On each side of a hand exoskeleton, a link holds back the end of a cross rod while the knuckles turn, which makes the fingers curl. The same part should serve left and right.

- Pivot: a shoulder screw, 4 mm in diameter, with 4.5 mm between its faces. The link swings on it.
- Rod end: 4 mm in diameter, tapped M2.5, with its axis parallel to the pivot's and 60.2 mm away in side view.
- The rod's end face lies 12 mm nearer the middle of the hand than the link's inner face at the pivot.
- The distance between the two sides varies by up to 0.7 mm at each pivot, since the base is printed.
- With the fingers closed, the link passes over a nut and its thread's end, 1 mm under the link's inner face and up to 27.4 mm from the pivot, and over the plate that they stand on, 4 mm under that face and up to 32.3 mm from the pivot.
- Load: up to 130 N along the link when the finger next to it is blocked.
- Indoors, dry. 60 a year.

A flat strip with two bends makes the 12 mm step in one piece. It is laser-cut from 3 mm 5052-H32, which bends without cracking, and 8 mm wide, with a 12 mm round at the rod. Turned over, it fits the other side.

The load runs 12 mm off the rod's end, which gives 130 × 12 = 1,560 Nmm. An end no wider than the strip would have 5.1 mm of width left at the screw hole: 1,560 / (5.1 × 9 / 6) = 204 MPa, and the direct pull adds 8. The alloy yields near 190, so that end would be some 12% over yield, and a blocked finger could start to bend the link there. The link's end at the rod is therefore a 12 mm round, which runs into the strip with 4 mm radii. That leaves 9.1 mm of width at the hole and 119 MPa. The 8 mm strip next to it bears the most: 1,560 / (8 × 9 / 6) = 130 MPa, and 5 from the direct pull. These 135 MPa are 29% under yield.

Both bends are 45° with a 3 mm inside radius, and the step runs from 28.5 to 44.2 mm from the pivot. The pivot hole is 4.1 mm. At 3 mm thick the link has 0.75 mm to each side on its 4.5 mm shoulder. That takes up the base's 0.7 mm but leaves only 0.05 mm for the bends, and a press brake can miss a 12 mm step by some 0.3 mm. So each link is tried in place at assembly, and one that rubs is taken off and its bends are corrected until it swings free. The other hole, 2.9 mm, clears the M2.5 screw.

The model, in CadQuery:

```python
"""S-link. The origin is on the pivot's axis, at the link's outer face; x runs toward the rod, and z toward the middle of the hand."""

import math
import cadquery as cq

PLATE = 3
GAP = 0.25  # beside pieces that move
CLEAR = {2: 2.4, 2.2: 2.6, 2.5: 2.9, 2.9: 3.4, 3: 3.4, 4: 4.5}
PIVOT_PLAY = 0.1
LONG_SHOULDER = (4, 4.5, 3, 3, 7, 2.5)
FINGER_PITCH = 24
SLIDER_W = 8
SLIDER_GAP = 0.5
ARCH_T = 5.5
CHEEK_T = 4
TOP_POINT = (30, 63)
S_PIVOT = (-5, 14)
S_LINK_W, S_LINK_KNEE, S_LINK_ANGLE, TOP_ROD_HALF = 8, 28.5, 45, 42
S_LINK_EYE, S_LINK_BLEND = 12, 4  # the round at the rod, wider than the strip to make up for the screw hole, and the radii between them


def polar(r, angle, centre=(0, 0)):
    return centre[0] + r * math.cos(math.radians(angle)), centre[1] + r * math.sin(math.radians(angle))


FINGERS_Z = [(k - 1.5) * FINGER_PITCH for k in range(4)]
ARCH_Z = SLIDER_W / 2 + SLIDER_GAP
CHEEK_Z = FINGERS_Z[-1] + ARCH_Z + ARCH_T
SIDE_BAR_Y = CHEEK_Z + CHEEK_T + GAP
S_LINK_LENGTH = math.dist(S_PIVOT, TOP_POINT)
S_LINK_PLAY = (LONG_SHOULDER[1] - PLATE) / 2  # to each side on its pivot's shoulder: it takes up the scatter of the printed base's width
S_LINK_OFFSET = SIDE_BAR_Y + PLATE + S_LINK_PLAY - TOP_ROD_HALF


def s_link_slope():
    """Length of the straight between the S-link's two bends, and how far the whole joggle runs."""
    angle, middle = math.radians(S_LINK_ANGLE), 1.5 * PLATE
    straight = (S_LINK_OFFSET - 2 * middle * (1 - math.cos(angle))) / math.sin(angle)
    return straight, 2 * middle * math.sin(angle) + straight * math.cos(angle)


half, run = S_LINK_W / 2, s_link_slope()[1]
first, second = (S_LINK_KNEE, 2 * PLATE), (S_LINK_KNEE + run, S_LINK_OFFSET - PLATE)

# the bent strip, from the side
link = (
    cq.Workplane("XZ")
    .moveTo(-half, 0)
    .lineTo(S_LINK_KNEE, 0)
    .threePointArc(polar(2 * PLATE, 270 + S_LINK_ANGLE / 2, first), polar(2 * PLATE, 270 + S_LINK_ANGLE, first))
    .lineTo(*polar(PLATE, 90 + S_LINK_ANGLE, second))
    .threePointArc(polar(PLATE, 90 + S_LINK_ANGLE / 2, second), (second[0], S_LINK_OFFSET))
    .lineTo(S_LINK_LENGTH + half, S_LINK_OFFSET)
    .lineTo(S_LINK_LENGTH + half, S_LINK_OFFSET + PLATE)
    .lineTo(second[0], S_LINK_OFFSET + PLATE)
    .threePointArc(polar(2 * PLATE, 90 + S_LINK_ANGLE / 2, second), polar(2 * PLATE, 90 + S_LINK_ANGLE, second))
    .lineTo(*polar(PLATE, 270 + S_LINK_ANGLE, first))
    .threePointArc(polar(PLATE, 270 + S_LINK_ANGLE / 2, first), (S_LINK_KNEE, PLATE))
    .lineTo(-half, PLATE)
    .close()
    .extrude(half, both=True)
)

# its round ends
outline = (
    cq.Workplane("XY")
    .center(S_LINK_LENGTH / 2, 0)
    .slot2D(S_LINK_LENGTH + S_LINK_W, S_LINK_W)
    .extrude(S_LINK_OFFSET + PLATE)
)
link = link.intersect(outline)

# the eye at the rod, blended into the strip
rod_end = cq.Workplane("XY", origin=(S_LINK_LENGTH, 0, S_LINK_OFFSET))
link = link.union(rod_end.circle(S_LINK_EYE / 2).extrude(PLATE))
link = (
    link.edges("|Z")
    .filter(lambda edge: half < edge.Center().x < S_LINK_LENGTH - half / 2)
    .fillet(S_LINK_BLEND)
)

# holes for the pivot and the rod's screw
link = link.cut(cq.Workplane("XY").circle((LONG_SHOULDER[0] + PIVOT_PLAY) / 2).extrude(PLATE))
link = link.cut(rod_end.circle(CLEAR[2.5] / 2).extrude(PLATE))

result = link
```
